- Part of a bracket that carries an electrical cabinet or a welding source on a gantry's leg. It props one of the two shelf rails close to the leg.
- Heights from the floor: it stands on the top edge of a 10 mm thick plate at 480 mm, and meets the underside of a 40 mm wide rail at 960 mm.
- Its centreline is over the middle of the plate's thickness, and at least 30 mm in from the plate's end.
- A cross tube, 40 mm square, joins its inner face at 700 mm.
- Load: 2.1 kN down, with no help from the other props. Half of the shelf's load is 1 kN; it acts 422 mm out from the rail's end at the leg, where the end plate twists and acts as a hinge, and the upright stands 202 mm out: 1 × 422 / 202 = 2.1 kN. The gantry starts and stops all day.
- 48 a year.

The gap from plate edge to rail is 480 mm, and a plain length of square tube fills it. At 40 by 40 mm it is as wide as the rail above, so the side faces finish flush. That costs some weld: all three tubes have 6 mm corners, which leave a flat only 28 mm wide. The upright's side walls end under the rail's rounded corners, and two walls of the cross tube end at the upright's. The grooves there are up to 6 mm open at the outside and must be filled; the other two walls of each joint meet the flat and take a plain fillet. The material is S235 with a 3 mm wall, cut square at both ends.

The weakest place is the foot, not the column. Only the two side walls cross the plate's 10 mm edge, so 2 × 3 × 10 = 60 mm² bears the load: 2,100 / 60 = 35 MPa. That is low even before the weld is counted. At a distance of 30 mm from the plate's end, half the tube's width still leaves 10 mm for the weld to run out.

The part in CadQuery (millimetres):

```python
"""Bracket upright. z = 0 is its foot, 480 above the floor."""

import cadquery as cq

TOE_SCREW_Z = 440
TUBE_40 = (40, 40, 3, 6)  # w, h, wall, r
SHELF_Z = 1000
BRACKET_PLATE = (80, 10)


def box_tube(tube, length):
    w, h, wall, r = tube
    outer = cq.Workplane("XY").rect(w, h).extrude(length).edges("|Z").fillet(r)
    bore = (
        cq.Workplane("XY")
        .rect(w - 2 * wall, h - 2 * wall)
        .extrude(length)
        .edges("|Z")
        .fillet(r - wall)
    )
    return outer.cut(bore)


UPRIGHT_FOOT = TOE_SCREW_Z + BRACKET_PLATE[0] / 2
tube = TUBE_40
length = SHELF_Z - TUBE_40[1] - UPRIGHT_FOOT

result = box_tube(tube, length)
```
